- Last gear of a toy-size gearmotor, and the shaft that carries the road wheel and an encoder disc.
- Datum: shaft axis; z = 0 at the case's inboard face, wheel towards +z.
- Driven by a 12-tooth pinion, module 0.5, 20 degrees, root radius 2.7, axis 11.25 away, z 14.1 to 16.5. Ratio 12:32.
- Runs in 5.6 mm bushes at z 0 to 8.1 and 16.6 to 19.3.
- Another gear, bore 5.6, idles on it from z 8.2 to 14.2.
- Wheel hub seats at z = 19.7; its socket is 8.6 deep, for a 5.4 mm shaft with flats 3.7 apart. The disc's hub seats at z = -1.5 and grips 4.6 mm of the same section. Both are pushed on by hand.
- Loads: 0.08 N m at stall; 2.5 N across the shaft at z = 37.3, and in turns 2 N along it, 33 mm off its axis.
- 20,000 a year.

Gear and shaft are one acetal moulding, so no joint between them has to carry the 0.08 N m. Acetal also slides well in plain bushes.

The 32 teeth have a pitch radius of 8 mm and take 80 / 8 = 10 N. The face fills z 14.3 to 16.4, between the idling gear and the outer bush, which also locate the shaft endways. Bending in the teeth is 10 / (2.1 x 0.5 x 0.36) = 26 MPa. Tooth tips pass the pinion's root with only 0.05 mm, so the first mouldings need checking there.

The shaft is 36.8 mm long. It stays round through the bushes, and the flats start at z = 19.7 and -1.5, which makes the shoulders for both hubs. At the wheel's shoulder the loads give 2.5 x 17.6 + 2 x 33 = 110 N mm, about 11 MPa across the flats.

A tapered 2 mm core from each end leaves a 2 mm web in the middle. It thins the section, so the journals sink less as they cool.

CAD program (CadQuery, mm):

```python
"""Output gear."""

import math
import cadquery as cq

BOX_T = 18.8
SEAM = BOX_T / 2
SHAFT_D, SHAFT_FLAT, SHAFT_OUT, SHAFT_CORE = 5.4, 3.7, 9, 2  # TT gearmotor shaft with two flats
HUB_SEAT, DISC_SEAT = BOX_T + 0.9, -1.5  # shoulders where the flats end
MODULE, PRESSURE, BACKLASH = 0.5, math.radians(20), 0.1
STAGES = ((9, 36), (18, 27), (12, 32))  # pinion and wheel of each spur stage
OUTPUT_Z = (14.3, 16.4)


def flatted(d, across, z, length):
    """A round bar with two flats, which face along x."""
    plane = cq.Workplane("XY", origin=(0, 0, z))
    flats = plane.box(across, d + 1, length, centered=(True, True, False))
    return plane.circle(d / 2).extrude(length).intersect(flats)


def tooth_angle(teeth, r):
    """Half the angle that an involute tooth fills at the radius r."""
    involute = lambda a: math.tan(a) - a
    base = MODULE * teeth / 2 * math.cos(PRESSURE)
    thick = MODULE * math.pi / 2 - BACKLASH / 2
    return thick / (MODULE * teeth) + involute(PRESSURE) - involute(math.acos(min(1, base / r)))


def gear_outline(teeth, z):
    """Involute spur teeth, with a tooth on +x."""
    pitch_r = MODULE * teeth / 2
    root, tip = pitch_r - MODULE * 1.25, pitch_r + MODULE
    start = pitch_r * math.cos(PRESSURE)
    middle = (start + tip) / 2
    step = 2 * math.pi / teeth

    def at(k, side, r):
        a = k * step + side * tooth_angle(teeth, r)
        return r * math.cos(a), r * math.sin(a)

    outline = cq.Workplane("XY", origin=(0, 0, z)).moveTo(*at(0, -1, root))
    for k in range(teeth):
        if k > 0:
            outline = outline.lineTo(*at(k, -1, root))
        outline = (
            outline.lineTo(*at(k, -1, start))
            .threePointArc(at(k, -1, middle), at(k, -1, tip))
            .lineTo(*at(k, 1, tip))
            .threePointArc(at(k, 1, middle), at(k, 1, start))
            .lineTo(*at(k, 1, root))
        )
    return outline.close()


hub = cq.Workplane("XY", origin=(0, 0, DISC_SEAT)).circle(SHAFT_D / 2).extrude(HUB_SEAT - DISC_SEAT)
gear = flatted(SHAFT_D, SHAFT_FLAT, -SHAFT_OUT, BOX_T + 2 * SHAFT_OUT).union(hub)
gear = gear.faces("<Z or >Z").edges().chamfer(0.3)
gear = gear.union(gear_outline(STAGES[2][1], OUTPUT_Z[0]).extrude(OUTPUT_Z[1] - OUTPUT_Z[0]))

for z, direction in ((-SHAFT_OUT, 1), (BOX_T + SHAFT_OUT, -1)):  # cored from both ends
    core = cq.Solid.makeCone(
        SHAFT_CORE / 2,
        SHAFT_CORE / 2 - 0.17,
        SEAM + SHAFT_OUT - 1,
        pnt=cq.Vector(0, 0, z),
        dir=cq.Vector(0, 0, direction),
    )
    gear = gear.cut(cq.Workplane(obj=core))

result = gear
```
